This rod joins the piston of a small air cylinder to a crosshead. Datum: the shoulder that the piston stack seats against, z up.

Below it hang a 1.5 mm disc and an 11.6 mm piston, both with 6 mm holes, then an M5 nut 4.7 mm high. Air must not leak through the piston's hole; a 4.5 x 1 O-ring is on stock. Above, the rod slides 19.2 mm through a seal for 10 mm rods. It ends at z 29.8, in the crosshead's socket, 8 x 10.03 mm and 2.5 deep, which must keep it from turning.

An M5 x 25 stud comes down through the crosshead, reaches 16.6 mm into the rod and is backed out by up to 11.2 mm to set the stroke. Forces at 7 bar: 344 N push, 289 N pull, and about 3 N m of bending at the crosshead. Moist air. 1,000 a year.

Moist air and a sliding seal call for a rod that doesn't rust, and two threads for one that cuts well: stainless 303, turned from drawn bar. The shank is ground to 9.98 mm with a fine finish for the seal. Bending is mild: 3 N m across the flats, the weakest section there, is about 41 MPa with the M5 bore taken off.

The tail is a 5.96 mm spigot, 11 mm long, then M5. The spigot ends inside the piston, so the nut clamps the stack and not the rod. The tail is 18.3 mm long, 0.5 mm past the nut. The O-ring groove has a 4.5 mm root, which squeezes the 1 mm cord to 0.75.

At the top, two flats 7.9 mm apart key into the socket. They are 0.2 mm taller than the socket is deep, so the end seats fully. The M5 thread is 18 mm deep, which takes the stud's full 16.6 mm. A cone at the shoulder end leads the shank through its seal.

The part in CadQuery (millimetres):

```python
"""Piston rod."""

from math import radians, tan
import cadquery as cq

EDGE = 0.3  # broken edges and lead-ins
PIVOT_Z = 71
BORE_TOP = 44
LEAD_IN, LEAD_ANGLE = 0.4, 30  # cone at each edge that a seal passes
LEAD_L = LEAD_IN / tan(radians(LEAD_ANGLE))
TAP_DRILL = {4: 3.3, 5: 4.2}
RUN_OUT = 3
DRILL_POINT = 140
CAM_DROP = 12
CAM_Z = PIVOT_Z - CAM_DROP
LIFT = 18.8
DRIVER_FOOT = -8
STOP_M = 5
PISTON_DISC = 8.4
PISTON_BORE = 6
MAGNET_H = 3
PISTON_H = PISTON_DISC + MAGNET_H + 0.2
HOLDER_T = 1.5
PAD_T = 1.5
NUT_M = 5
PISTON_Z = BORE_TOP - LIFT - PAD_T - HOLDER_T - PISTON_H
ROD_NOMINAL = 10
ROD_D = ROD_NOMINAL - 0.02  # 10 f8 for the seal
ROD_Z = PISTON_Z + PISTON_H + HOLDER_T
SOCKET_W = 8
SOCKET_H = 2.5
FLATS_AF, FLATS_H = SOCKET_W - 0.1, SOCKET_H + 0.2  # they also take an 8 mm spanner
ROD_L = CAM_Z + DRIVER_FOOT + SOCKET_H - ROD_Z
STOP_THREAD = 18
SPIGOT_D, SPIGOT_L, TAIL_L, TAIL_NECK_D, NECK_L = PISTON_BORE - 0.04, 11, 18.3, 3.9, 1.6  # through the piston
ROD_GROOVE_D = 4.5
ROD_GROOVE_W = 1.5
ROD_GROOVE_Z = -5
THREAD_LEAD = 0.7


def turned(outline):
    """A solid of revolution about z from (diameter, z) corners."""
    return (
        cq.Workplane("XZ")
        .polyline([(d / 2, z) for d, z in outline])
        .close()
        .revolve(360, (0, 0, 0), (0, 1, 0))
    )


def blind_hole(d, depth, drill, beyond):
    """A tapped or reamed hole down from z = 0, with its drilled end."""
    end = depth + beyond
    return turned([(0, 0), (d, 0), (d, -depth), (drill, -depth), (drill, -end), (0, -end - drill / 2 / tan(radians(DRILL_POINT / 2)))])


def groove(outer, root, middle, width):
    """The four corners of a seal groove, going up."""
    return [(outer, middle - width / 2), (root, middle - width / 2), (root, middle + width / 2), (outer, middle + width / 2)]


# Cold-drawn bar: tail and sealed spigot for the piston, flats for the driver and a thread for the stop screw
neck = -SPIGOT_L - NECK_L
blank = turned([
    (0, -TAIL_L), (NUT_M - 2 * THREAD_LEAD, -TAIL_L), (NUT_M, THREAD_LEAD - TAIL_L), (NUT_M, neck),
    (TAIL_NECK_D, neck), (TAIL_NECK_D, -SPIGOT_L), (SPIGOT_D - 2 * EDGE, -SPIGOT_L), (SPIGOT_D, EDGE - SPIGOT_L),
    *groove(SPIGOT_D, ROD_GROOVE_D, ROD_GROOVE_Z, ROD_GROOVE_W), (SPIGOT_D, 0),
    (ROD_D - 2 * LEAD_IN, 0), (ROD_D, LEAD_L), (ROD_D, ROD_L - EDGE), (ROD_D - 2 * EDGE, ROD_L), (0, ROD_L)])
thread = blind_hole(STOP_M, STOP_THREAD, TAP_DRILL[STOP_M], RUN_OUT)
flats = (
    cq.Workplane("XY", origin=(0, 0, ROD_L - FLATS_H))
    .polarArray(FLATS_AF / 2, 0, 360, 2)
    .box(ROD_D, ROD_D, FLATS_H, centered=(False, True, False))
)

result = blank.cut(thread.translate((0, 0, ROD_L))).cut(flats)
```
